- Holds a hand-turned clamp screw that reaches down and outward to a pad at a cradle's corner.
- It stands on a foot plate 300 x 180 mm. Datum: the centre of that plate's top. Four M12 bolt heads sit at 120 mm lengthwise and 60 mm across, and a spanner must reach them.
- Screw: M30, leaning 25 degrees from upright. Its axis crosses the datum's level 464 mm from the centre and leans back over the foot as it rises. Its lower end, with a shoe 60 mm across, moves up to 662 mm and must pass the arm freely; so must the 150 mm handwheel at its top.
- Clamping force: 2 kN along the screw.
- The cradle turns over, so the arm hangs at every angle. Spatter falls on it.
- Six a year.

The thread sets the thickness. M30 runs through the edge of the plate, and 60 mm leaves 15 mm of steel on each side of it. Strength follows easily: at the neck, 104 mm wide, 2 kN acts at 215 mm and gives about 4 MPa.

The profile is flame-cut from S355 in one piece. Its base is 190 mm long and stays between the bolt heads. From there an arm climbs outward to a boss centred 310 mm out and 330 up, on the screw's axis. The boss is 120 mm wide and 100 long, square to the screw, so that the long thread steadies it. Below the boss the arm slopes back toward the foot, out of the screw's way. The post itself rises to 485 mm.

The hole is drilled and tapped after the arm is welded to its foot, which keeps its lean true.

The model, in build123d:

```python
"""Raking arm. A post, and an arm whose screw rakes down to the pad on the cradle's corner.

Drawn lying flat: x runs along the foot, with the pad toward -x, and y runs up from the foot's top.
The thickness runs from z = 0 to 60, so the datum, the centre of the foot's top, is at (0, 0, 30).
"""

import math
from build123d import *

CLAMP_T = 60
RAKING_HEAD, RAKING_ANGLE, RAKING_BOSS = (-310, 330), 25, (120, 100)
CLAMP_SCREW_D = 30


def polar(r, degrees, centre=(0, 0)):
    return (centre[0] + r * math.cos(math.radians(degrees)), centre[1] + r * math.sin(math.radians(degrees)))


def outline(points, mode=Mode.ADD):
    turning = sum(a[0] * b[1] - a[1] * b[0] for a, b in zip(points, [*points[1:], points[0]]))
    Polygon(*(points if turning > 0 else points[::-1]), align=None, mode=mode)


def round_bar(d, start, end, plane=Plane.XY, centres=((0, 0),), mode=Mode.ADD):
    """Bosses or bores square to a plane, between two heights above it."""
    with BuildSketch(plane.offset(start)) as circles:
        with Locations(*centres):
            Circle(d / 2)
    extrude(circles.sketch, amount=end - start, mode=mode)


def bore(d, start, end, plane=Plane.XY, centres=((0, 0),)):
    round_bar(d, start, end, plane, centres, Mode.SUBTRACT)


RAKING_PLANE = Plane((*RAKING_HEAD, CLAMP_T / 2), z_dir=polar(1, 90 - RAKING_ANGLE))

across, along = RAKING_BOSS
boss = [polar(j * along / 2, 90 - RAKING_ANGLE, polar(i * across / 2, -RAKING_ANGLE, RAKING_HEAD)) for i, j in ((1, 1), (-1, 1), (-1, -1), (0.75, -1))]
with BuildPart() as arm:
    with BuildSketch():
        outline([(-100, 0), (90, 0), (90, 485), (-30, 485), (-60, 250), (-130, 200), *boss, (-220, 130), (-100, 65)])
    extrude(amount=CLAMP_T)
    bore(CLAMP_SCREW_D, -along, along, RAKING_PLANE)

result = arm.part
```
